The body hangs from a robot's pitch axis and holds the reducer that turns the load. Datum: that axis along y, z up, in mm.

- Near face y −70: bearing 62 × 12, then seal 62 × 7, on the axis; shaft bearings, 28 outside, from y −63 to −36 at z −84; 12 mm pin at z −42; gear cover on M5 at (x, z) ±31, 38; ±42, −28; ±34, −99.
- Underside z −121: reducer pilot 112 × 4, eight M6 on a 126 circle at 36° steps, none along y.
- Far face y 45: cheek on M8 at x ±10 and ±27, z −93; 10 mm dowels at x ±42, z −91, entering 15. It passes 824 N m.
- Between them turns the forearm: radius 50, and 71 from y 28.
- M10 × 1 ports into the gear room: for grease from the +x side at y 0, z −110; for a driver to the shaft's end screw from the far face at x 0, z −84. Zero mark on top of the near cheek, on M3 at x ±7, y −55.
- Load: 785 N down, 1,340 N sideways, 254 below the underside, 150 off-centre.
- Light; 400 yearly.

Three faces to machine, a gear room inside and low mass: that is a cored sand casting in A356, milled from three sides and drilled from two more.

The near cheek is 25 mm thick at its foot, and its draft leaves 22.8 mm at the axis. Bearing and seal take 20.5 mm of that, and the other 2.3 mm are the seal's shoulder. The forearm shapes the middle. The gear room's roof stops at z −54.5, 4.5 mm below the forearm's head, and the far wall stops at z −75, 4 mm below the larger flange.

The core leaves a room 50 mm wide for the mitre gears, with side walls of about 5 mm. Below, the body spreads to a round plate of 71 mm radius for the reducer.

The dowels stand 84 mm apart and pass the torque as a couple, so each carries 824 / 0.084 = 9.8 kN. On 10 × 15 mm of hole that presses the aluminium with 65 MPa; A356-T6 yields at about 165 MPa. Both holes are reamed in one holding, which keeps their spacing true to the cheek's.

The part in FreeCAD (millimetres):

```python
"""Wrist body."""

import math
import FreeCAD as App
import Part
from FreeCAD import Vector

X, Y, Z = Vector(1, 0, 0), Vector(0, 1, 0), Vector(0, 0, 1)


def top(z, x=0, y=0):
    return App.Placement(Vector(x, y, z), App.Rotation(X, Y, Z, "ZXY"))


def under(z, y=0, x=0):
    return App.Placement(Vector(x, y, z), App.Rotation(Y, X, -Z, "ZXY"))


def near(y, x=0, z=0):
    return App.Placement(Vector(x, y, z), App.Rotation(X, Z, -Y, "ZXY"))


def far(y, z=0, x=0):
    return App.Placement(Vector(x, y, z), App.Rotation(Z, X, Y, "ZXY"))


def back(x, y=0, z=0):
    return App.Placement(Vector(x, y, z), App.Rotation(Y, Z, X, "ZXY"))


def shifted(plane, u, v, w=0):
    return plane * App.Placement(Vector(u, v, w), App.Rotation())


def twisted(plane, angle):
    return plane * App.Placement(Vector(0, 0, 0), App.Rotation(Z, angle))


def polar(radius, angle):
    return radius * math.cos(math.radians(angle)), radius * math.sin(math.radians(angle))


def groups_of(pcd, count, angles):
    return tuple(polar(pcd / 2, 360 * k / count + a) for k in range(count) for a in angles)


def grid(us, vs):
    return tuple((u, v) for u in us for v in vs)


def box(u0, u1, v0, v1, r=0):
    return [(u0, v0, r), (u1, v0, r), (u1, v1, r), (u0, v1, r)]


def both_sides(half):
    """An outline that is symmetric about its first axis, from one half."""
    return half + [(p[0], -p[1], *p[2:]) for p in half[::-1]]


DRAFT = 1
STOCK = 3
LEAD_IN = 0.5
PITCH = {3: 0.5, 5: 0.8, 6: 1, 8: 1.25}
TAP_DRILL = {3: 2.5, 5: 4.2, 6: 5, 8: 6.8}
THIN_CORD, SEAT_DEPTH, SEAT_WIDTH = 1.5, 0.76, 1.4  # O-rings; their seats, in cords: squeezed 24 %, filled 74 %
REDUCER_BODY, REDUCER_PILOT = 112, 4
REDUCER_HOLES = groups_of(126, 2, (36, 72, 108, 144))
BEARINGS = {"6001": (12, 28, 8), "6908": (40, 62, 12)}
BORE_CLIPS = {28: (29.4, 1.2, 2.9, 4.8)}  # DIN 472: groove, thickness, back, lug
MITRE_BACK = 36
WRIST_SEAL = (45, 62, 7)
SIDE_MODULE = 1.5
SIDE_TEETH = 28
SIDE_CENTRES = SIDE_MODULE * SIDE_TEETH
IDLER_FOOT = 12
CROSS_Z = -2 * SIDE_CENTRES
CROSS_SPAN = 27  # over a cross shaft's two bearings
PITCH_Y, CHEEK_Y, CHEEK_THICK = 45, -70, 25
WRIST_SEAL_Y = CHEEK_Y + BEARINGS["6908"][2] + 1.5
FLANGE_Z = -121  # seat of the flange reducer
WRIST_GREASE = back(70.5, 0, -110)
WRIST_MARK = twisted(top(52, 0, -51), 180)

# Bolted joints: face (z toward the heads), the holes on it, thread, clamped thickness and screw length
MARK_SCREWS = (WRIST_MARK, grid((-7, 7), (4,)), 3, 2, 8)
WRIST_COVER_SCREWS = (near(CHEEK_Y), grid((-31, 31), (38,)) + grid((-42, 42), (-28,)) + grid((-34, 34), (-99,)), 5, 22, 30)
SIDE_CHEEK_BOLTS = (far(PITCH_Y), grid((-93,), (-27, -10, 10, 27)), 8, 17, 30)
CHEEK_DOWELS, CHEEK_DOWEL = grid((-91,), (-42, 42)), (10, 30)  # they carry the pitch's peak torque without friction
CROSS_SCREW_WAY = far(PITCH_Y, CROSS_Z)  # for the driver
NOSE_BOLTS = (under(FLANGE_Z), REDUCER_HOLES, 6, 30, 40)


def outline(corners, up=Y):
    """A polygon of (u, v) or (u, v, corner radius)."""
    points = [X * c[0] + up * c[1] for c in corners]
    bends = []
    for k, corner in enumerate(corners):
        p = points[k]
        radius = corner[2] if len(corner) > 2 else 0
        if not radius:
            bends.append((p, None, p))
            continue
        a = points[k - 1] - p
        b = points[(k + 1) % len(points)] - p
        a.normalize()
        b.normalize()
        half = a.getAngle(b) / 2
        inward = a + b
        inward.normalize()
        reach = radius / math.tan(half)
        bends.append((p + a * reach, p + inward * (radius / math.sin(half) - radius), p + b * reach))
    edges = []
    for k, (start, middle, end) in enumerate(bends):
        edges.append(Part.LineSegment(bends[k - 1][2], start).toShape())
        if middle is not None:
            edges.append(Part.Arc(start, middle, end).toShape())
    return Part.Face(Part.Wire(edges))


def prism(plane, corners, start, end):
    solid = outline(corners).extrude(Vector(0, 0, end - start))
    solid.Placement = shifted(plane, 0, 0, start)
    return solid


def spun(profile, plane=top(0)):
    """A profile of (radius, z) or (radius, z, corner radius), revolved about the plane's normal."""
    solid = outline(profile, Z).revolve(Vector(0, 0, 0), Z, 360)
    solid.Placement = plane
    return solid


def faced(plane, corners, stock=STOCK):
    """Takes the stock off above the plane, within an outline."""
    return prism(plane, corners, 0, stock + 0.5)


def bored(plane, d, depth, fit=False, start=0):
    """A round recess from start to depth below the plane; a fit is H7 and has a lead-in."""
    mouth = [(d / 2, -start - LEAD_IN), (d / 2 + LEAD_IN, -start)] if fit else [(d / 2, -start)]
    return spun([(0, -depth), (d / 2, -depth), *mouth, (0, -start)], plane)


def grooved(plane, d, start, width):
    return spun(box(0, d / 2, -start - width, -start), plane)


def sunk(plane, points, profile):
    return [spun(profile, shifted(plane, u, v)) for u, v in points]


def reamed(plane, points, d, depth):
    """Blind H7 holes."""
    pilot, slope = (d - 0.2) / 2, math.tan(math.radians(20))
    tip = [(0, -depth - 1 - pilot * slope), (pilot, -depth - 1), (pilot, -depth)]
    return sunk(plane, points, [*tip, (d / 2, -depth), (d / 2, 0), (0, 0)])


def tapped(plane, points, size, depth, drill=0, pitch=0):
    """Threads at their major diameter; the tap drill goes two pitches deeper, or to the depth drill."""
    core = size - pitch if pitch else TAP_DRILL[size]
    pitch = pitch or PITCH[size]
    drill = drill or depth + 2 * pitch
    tip = [(0, -drill - core / 2 * math.tan(math.radians(20))), (core / 2, -drill), (core / 2, -depth)]
    return sunk(plane, points, [*tip, (size / 2, -depth), (size / 2, 0), (0, 0)])


def grease_port(plane, drill):
    return tapped(plane, ((0, 0),), 10, 12, drill=drill, pitch=1)


def threads_for(plane, points, size, grip, length):
    return tapped(plane, points, size, length - grip + 2 * PITCH[size])


def cross_shaft_seat(plane):
    """Bore, shoulder and circlip groove for a cross shaft's pair of bearings."""
    outside, depth = BEARINGS["6001"][1], -CHEEK_Y - MITRE_BACK
    return [
        bored(plane, 25, depth + 4),
        bored(plane, outside, depth, fit=True),
        grooved(plane, BORE_CLIPS[outside][0], depth - CROSS_SPAN - 1.3, 1.3),
    ]


def wrist_body_body():
    floor = FLANGE_Z - STOCK
    height = 180
    inset = height * math.tan(math.radians(DRAFT))
    walls = []
    for side, y0, y1 in (([(floor, -54.5), (8, -52, 30), (52, -39, 10)], CHEEK_Y - 5, CHEEK_Y + CHEEK_THICK),
                         ([(floor, -31), (CROSS_Z + 29.5, -29.5, 28)], -50, 24),
                         ([(floor, -55), (-87, -54, 6), (-75, -38, 6)], 10, PITCH_Y + 4)):
        # The cast walls narrow upward from the floor
        drafted = prism(back(0), [(y0, floor), (y1, floor), (y1 - inset, floor + height), (y0 + inset, floor + height)], -80, 80)
        walls.append(prism(far(0), both_sides(side), y0, y1).common(drafted))
    body = spun([(0, floor), (71, floor), (70, -103, 4), (42, -88), (0, -88)])
    for wall in walls:
        body = body.fuse(wall).removeSplitter()
    return body


def wrist_body_room(prints=1):
    floor = FLANGE_Z - STOCK - prints
    room = prism(far(0), both_sides([(floor, -25), (CROSS_Z + 25, -25, 24)]), -33, 19)
    return room.fuse(spun([(0, floor), (26, floor), (26, -92, 4), (0, -92)])).removeSplitter()


cheek = near(CHEEK_Y)
seat = under(FLANGE_Z)
shoulder = WRIST_SEAL_Y + WRIST_SEAL[2] - CHEEK_Y

cuts = [wrist_body_room()]
# reducer seat
cuts.append(faced(seat, box(-74, 74, -74, 74)))
# case O-ring seat and pilot
cuts.append(bored(seat, REDUCER_BODY + 2 * SEAT_WIDTH * THIN_CORD, SEAT_DEPTH * THIN_CORD))
cuts.append(bored(seat, REDUCER_BODY, REDUCER_PILOT + 0.5, fit=True, start=SEAT_DEPTH * THIN_CORD))
# flange case
cuts += threads_for(*NOSE_BOLTS)
# cover seat
cuts.append(faced(cheek, box(-58, 58, FLANGE_Z - 4, 54), 9))
# bearing and seal seat
cuts.append(bored(cheek, BEARINGS["6908"][1], shoulder, fit=True))
# hub way
cuts.append(bored(cheek, WRIST_SEAL[1] - 6, CHEEK_THICK, start=shoulder))
cuts += cross_shaft_seat(near(CHEEK_Y, 0, CROSS_Z))
# idler pin seat
cuts.append(bored(near(CHEEK_Y, 0, -SIDE_CENTRES), IDLER_FOOT, CHEEK_THICK, fit=True))
# cover
cuts += threads_for(*WRIST_COVER_SCREWS)
# side cheek seat
cuts.append(prism(far(72), box(-104, -60, -70, 70, 11), PITCH_Y - 72, 0))
# side cheek
cuts += threads_for(*SIDE_CHEEK_BOLTS)
# dowels
cuts += reamed(far(PITCH_Y), CHEEK_DOWELS, CHEEK_DOWEL[0], CHEEK_DOWEL[1] / 2)
# driver way
cuts += grease_port(CROSS_SCREW_WAY, 27)
# zero mark
cuts += threads_for(*MARK_SCREWS)
# grease port
cuts += grease_port(WRIST_GREASE, 47)

body = wrist_body_body()
for tool in cuts:
    body = body.cut(tool)

result = body.removeSplitter()
Part.show(result)
```
